A delivery robot's chassis is a stack of horizontal plates, and this spacer sets the distance between them.
- It holds two plates 70 mm apart, face to face. In two places it hangs from a plate and carries a rubber buffer 70 mm below it.
- The plates are 3 or 4 mm thick with 6.6 mm holes. M6 screws on the spacer's axis reach 12 to 13 mm past its end faces; the buffer has an M6 stud 12 mm long.
- Each screw is tightened to about 5 kN.
- In use it sees up to 350 N along its axis, when a buffer catches a loaded castor.
- Dry indoor use.
- 20,000 a year, ten in each robot.

The screw's clamping force, not the robot's weight, sizes this piece. A 16 mm aluminium bar leaves 5 mm of wall round an M6 thread. After the 0.5 mm chamfer, the end face is 15 mm across and bears on the plate round its 6.6 mm hole: 5,000 N/142 mm² = 35 MPa, easy for 6061-T6. The 350 N from a buffer adds only 2 MPa at the threaded section.

It is turned from bar: faced to 70 mm, chamfered and tapped at both ends. Both threads are 15 mm deep, more than the longest screw reaches, and drilled 3 mm further for the tap's lead. The two ends are the same, so it can't be fitted the wrong way round, and one piece serves every place.

CAD program (FreeCAD, mm):

```python
"""Short post."""

import math
import FreeCAD as App
import Part
from FreeCAD import Vector

POST_D = 16
SHORT_POST = 70
POST_THREAD = 15
POST_CHAMFER = 0.5

PITCH = {3: 0.5, 4: 0.7, 5: 0.8, 6: 1}


def blind_thread(d, depth):
    """A tapped hole from z = 0 down, drilled three pitches deeper, with the drill's point."""
    core, drilled = (d - PITCH[d]) / 2, depth + 3 * PITCH[d]
    point = core * math.tan(math.radians(31))
    hole = Part.makeCylinder(d / 2, depth, Vector(0, 0, -depth))
    drill = Part.makeCylinder(core, drilled - depth, Vector(0, 0, -drilled))
    tip = Part.makeCone(0, core, point, Vector(0, 0, -drilled - point))
    return hole.multiFuse([drill, tip]).removeSplitter()


d = POST_D
length = SHORT_POST
thread = 6

post = Part.makeCylinder(d / 2, length)
post = post.makeChamfer(POST_CHAMFER, [e for e in post.Edges if isinstance(e.Curve, Part.Circle)])

hole = blind_thread(thread, POST_THREAD)
post = post.cut(hole.rotated(Vector(0, 0, 0), Vector(1, 0, 0), 180))
post = post.cut(hole.translated(Vector(0, 0, length)))

result = post
Part.show(result)
```
